A hollow ram, 34 mm inside, slides up and down in an air lift and must not turn. A fixed bar hangs into it from above, and a bronze nut at the ram's top slides along the bar. Measured down from the top face of the housing's end plate, the 60 mm long nut lies between 16 and 76 mm at the upper stop and between 716 and 776 mm at the lower one. The end plate has a 30 mm hole, and a 6 mm steel flange on top of it is welded to the bar. When a loaded arm hits its stop, the bar takes up to 510 N m. It is lowered in blind, past the nut. 20 a year.

The bar needs one constant section over its whole length that carries torque and slides, and bright square bar is sold that way. A 20 mm square measures 28.3 mm over its corners, so it passes the 30 mm hole and clears the ram's bore.

At 510 N m the shear stress is 510,000 / (0.208 × 20³) = 306 MPa. Mild steel would yield, so the bar is 42CrMo4, bought quenched and tempered, and preheated for its weld. In that state it yields at about 750 MPa, which is 750 / √3 = 430 MPa in shear; soft-annealed bar would yield too.

It is 796 mm long. The top 12 mm pass through the flange and stand 6 mm proud, which gives room for a fillet weld all round. The other 784 mm reach 8 mm beyond the nut at the lower stop, where the cone at the foot trims the bar's corners over the last 4.5 mm inside the nut. The foot is turned to a cone that starts at 14 mm across, so that it finds the nut's square hole when nobody can see it.

The part in build123d (millimetres):

```python
"""Key bar. Its foot is at z = 0, 784 below the top face of the end plate, and z points up."""

from build123d import *

FROM_FLOOR = (Align.CENTER, Align.CENTER, Align.MIN)
KEY = 20
KEY_L = 796
KEY_TIP = [(14, 0), (30, 14)]  # (diameter, z) of the cone that finds the piston nut


def outline(points, plane=Plane.XY):
    """A face through points (x, y) or (x, y, corner radius)."""
    with BuildSketch(plane) as sketch:
        Polygon(*[point[:2] for point in points], align=None)
        for x, y, radius in (point for point in points if len(point) == 3):
            fillet(sketch.vertices().sort_by_distance((x, y, 0))[0], radius)
    return sketch.sketch


with BuildPart() as bar:
    Box(KEY, KEY, KEY_L, align=FROM_FLOOR)
    revolve(outline([(d / 2, z) for d, z in [(0, 0), *KEY_TIP, (KEY_TIP[1][0], KEY_L), (0, KEY_L)]], Plane.XZ), Axis.Z, mode=Mode.INTERSECT)

result = bar.part
```
